Radiographers slide an X-ray source out of a machine by hand. Its formed plastic housing needs a finger hold that is set into its front.

- Housing: 3 mm wall. The face leans 22° from square to the direction of pull.
- Opening: upright leaf shape, 209 high and about 41 wide across the face, with blunt ends. It is cut parallel to the pull, and its edge is rough from the router.
- Free depth behind the face: 25 mm.
- It must close the opening; the high-voltage tube is behind it.
- Fingers in gloves, hand force up to 150 N, wiped down daily.
- It goes in from the front.
- 300 a year.

At 300 a year a mould for one small dish doesn't pay, so it is printed in PA12 powder, which needs no supports and is tough in thin walls. As printed, its surface is porous and holds dirt, so it is smoothed with solvent vapour, which closes the pores, and can be wiped clean. The back of the lip is then sanded for the glue.

The shape is a closed dish with a thin lip. The lip measures 48 × 216 and is 1.5 thick; it hides the routed edge and gives the glue a surface. The mouth is 37 × 205 and the hollow 22 deep, with a floor of 1.5 and sides of about 2.

The sides taper inward, 8 mm each across the width. That lets the dish slip in through an opening cut at a slant. With the face leaning 22°, one long wall ends up undercut by only 2° against the pull. Without a ledge, the fingers would hold almost only by friction on that steep wall, and this is not enough. With a friction of 0.3 for wet gloves, a pull of 150 N would need a press of 150 / (0.3 × cos 2° + sin 2°), about 450 N, which fingers can't give.

So the steep wall has a ledge at the mouth for the fingers to hook behind: 4 thick, 12 wide at its middle and 100 long, level with the front of the lip. That leaves 25 of the mouth for the fingers to enter, 18 behind the ledge for their tips, and 3 of the free depth behind the dish.

The ledge is so wide because the wall behind it tapers. At its middle, a round fingertip 18 thick touches its edge at 18° from square to the face. This is less than the 22° of the pull, so the pull draws the fingertip in under the ledge. With a ledge 8 wide it would be 40°, and the fingertip would slip off at any friction below tan 18°, about 0.32.

The dish goes in with its ledge on the side of the face that stands out further, as the other long wall opens to the pull by 42°. The hold is still to be tried with wet gloves.

The part in CadQuery (millimetres):

```python
"""Tube grip, printed in PA12 and smoothed with solvent vapour."""

import cadquery as cq

GRIP_W = 48
GRIP_H = 216
GRIP_DEPTH = 22
GRIP_TAPER = 16  # the floor is so much narrower than the mouth, and three times as much shorter
GRIP_LIP = 4
GRIP_T = 1.5
LEDGE_W = 12
LEDGE_L = 100
LEDGE_T = 4
SIDES = (1, -1)


def lens(w, h):
    s = cq.Sketch()
    for side in SIDES:
        s = s.arc((side * 5, -h / 2), (side * w / 2, 0), (side * 5, h / 2))
        s = s.segment((-5, side * h / 2), (5, side * h / 2))
    return s.assemble().vertices().fillet(5.5).reset()


def ledge_plan(w, h):
    """The ledge that the fingers hook behind, on the steep side (-x) of a mouth of w by h."""
    return (
        lens(w + 0.5, h + 0.5)  # its back ends within the wall
        .push([(-w / 2, 0)])
        .rect(2 * LEDGE_W, LEDGE_L, mode="i")
        .reset()
    )


grip = cq.Workplane("XY").placeSketch(lens(GRIP_W, GRIP_H)).extrude(GRIP_T)
for inset in (0, GRIP_T):
    w, h = GRIP_W - 2 * (GRIP_LIP + inset), GRIP_H - 2 * (GRIP_LIP + inset)
    bowl = (
        cq.Workplane("XY")
        .placeSketch(
            lens(w, h).moved(cq.Location((0, 0, inset))),
            lens(w - GRIP_TAPER, h - 3 * GRIP_TAPER).moved(cq.Location((0, 0, inset - GRIP_DEPTH))),
        )
        .loft()
    )
    grip = grip.cut(bowl) if inset else grip.union(bowl)

ledge = (
    cq.Workplane("XY")
    .placeSketch(ledge_plan(w, h).moved(cq.Location((0, 0, GRIP_T))))
    .extrude(-LEDGE_T)
)
grip = grip.union(ledge)

result = grip.edges("|Y").fillet(1)  # the ledge's long edges, for the fingers
```
